Each pole of a circuit breaker has an upright insulating rod, lifted by a rocking lever. This part joins the two and lets a fitter set the rod's height. Heights are from the lever pin's axis, breaker open.

- Pin: 9.95 diameter, horizontal, held in two lever plates 25 apart.
- The pin runs on a 70 radius, from 6.2° below to 5.4° above the horizontal, while the rod moves straight up. Pole positions may also vary by some tenths.
- Rod: its lower face is 30.6 above the pin, with an M12 thread 25 deep. An M12 nut, 10.8 high, locks against that face.
- Load: 1,900 N of thrust along the rod.
- Height must be adjustable in steps under 1 mm.
- Indoors, 10,000 operations, 9,000 pieces a year.

The pin's arc shifts it sideways by 70 × (1 − cos 6.2°) = 0.4 mm, which a round hole would force into the rod. So the eye has a slot, 12 long and 10.05 high: 2 mm of free travel sideways, but only 0.1 mm of play in the direction of the load.

The head is a 24 mm cylinder, 24 high, which leaves 0.5 mm to each lever plate. Being round, it can be turned between them. Its slot fits the pin every half turn, and half a turn of M12 is 0.875 mm, which gives the fine setting.

The thread ends 53 mm above the pin, 22 mm deep in the rod, and leaves room for the lock nut. The 9.4 mm neck under it carries 1,900 / 69.4 = 27.4 MPa.

C45 bar of 24 mm is turned and the thread rolled, which suits 9,000 a year; the slot is drilled and broached. Heading would have to gather some 11 diameters of the thread's 10.9 mm blank into the head, and would still leave the neck to be turned. Zinc plating protects it.

The part in FreeCAD (millimetres):

```python
"""Rod eye. Its slot lets the lever's pin swing; its thread sets the rod's height"""

import FreeCAD as App
import Part
from FreeCAD import Vector

EYE_SLOT = (12, 10.05)
EYE_L = 53  # from the pin to the end of the thread


def half_section(corners):
    """An outline of (radius, z) to revolve."""
    points = [Vector(r, 0, z) for r, z in corners]
    return Part.Face(Part.makePolygon(points + points[:1]))


def rod_eye_section():
    return half_section([(0, -12), (11, -12), (12, -11), (12, 11), (11, 12), (4.7, 12), (4.7, 16), (6, 16), (6, EYE_L - 1.2), (4.8, EYE_L), (0, EYE_L)])


def slot_section(length, width, x):
    """A slot along Y, in the plane at x."""
    r = width / 2
    y = length / 2 - r
    return Part.Face(Part.Wire([
        Part.LineSegment(Vector(x, -y, -r), Vector(x, y, -r)).toShape(),
        Part.Arc(Vector(x, y, -r), Vector(x, y + r, 0), Vector(x, y, r)).toShape(),
        Part.LineSegment(Vector(x, y, r), Vector(x, -y, r)).toShape(),
        Part.Arc(Vector(x, -y, r), Vector(x, -y - r, 0), Vector(x, -y, -r)).toShape(),
    ]))


eye = rod_eye_section().revolve(Vector(0, 0, 0), Vector(0, 0, 1), 360)
eye = eye.cut(slot_section(*EYE_SLOT, -13).extrude(Vector(26, 0, 0)))

result = eye
Part.show(result)
```
